3,600 a year, six per steriliser. Each is the pivot of a swing bolt that clamps the lid against steam.

Measured from the bolt's middle plane:
- The bolt's eye is 14 mm wide, with a hole that can be bored to suit, 0.1 mm over this part's diameter.
- A lug stands on each side, from 7.5 to 22.5 mm. Its hole will be 0.3 mm over this part's diameter. Eye and lugs have room for holes of up to 12 mm.

The bolt pulls square to the pivot with 6.4 kN when the safety valve opens. Every vessel is tested at 1.5 times that pressure, so at 9.5 kN, and nothing may stay bent.

The bolt swings through 93° or more at each use, under its own weight only. The pivot is put in from the side after the vessel has been welded and polished, and must not wander out. It gets wet and is wiped with ethanol.

Bending governs. With the lugs' support taken at mid-thickness, 15 mm from the middle, and the pull spread over the 14 mm eye, the moment in the test is 4750 × (15 - 3.5) = 54.6 N m. A 10 mm pin has a section modulus of 98 mm³ and sees about 560 MPa.

That rules out 304, which yields at about 205 MPa. Stainless 17-4PH, bought aged to condition H1150, yields at about 725. A 9 mm pin would see about 760 MPa and stay bent, so it is 10 mm.

The pin is sawn from bar and turned only at its ends. Near each end is a groove 8 mm in diameter and 1.05 mm wide for a standard snap-on clip. The clips stand 46 mm apart over 45 mm of lugs, so the pin can't leave and isn't pinched. Both grooves lie outside the lugs, where the pin carries no bending.

Beyond each clip 3 mm of pin remains, which makes 54 mm overall. Chamfers of 0.5 mm help it through three holes in line.

The model, in OpenSCAD:

```openscad
// Bolt pin.

$fn = 96;

PIN_D = 10;
LUG_T = 15;
LUG_GAP = 15;
FORK_W = LUG_GAP + 2 * LUG_T;
CLIP = [8, 1];  // DIN 6799: groove, thickness
PIN_SPAN = FORK_W + 1;
PIN_END = 3;
CHAMFER = 0.5;
eps = 0.01;

groove = CLIP[0];
clip = CLIP[1];
end = PIN_SPAN / 2 + clip + PIN_END;

module rod(d, z0, z1) {
    translate([0, 0, z0])
        cylinder(d = d, h = z1 - z0);
}

module chamfered_rod(d, z0, z1, c) {
    hull() {
        rod(d - 2 * c, z0, z1);
        rod(d, z0 + c, z1 - c);
    }
}

module clip_groove() {
    width = clip + 0.05;
    difference() {
        cylinder(d = PIN_D + 1, h = width, center = true);
        cylinder(d = groove, h = width + 2 * eps, center = true);
    }
}

difference() {
    chamfered_rod(PIN_D, -end, end, CHAMFER);
    for (s = [-1, 1])
        translate([0, 0, s * (PIN_SPAN + clip) / 2])
            clip_groove();
}
```
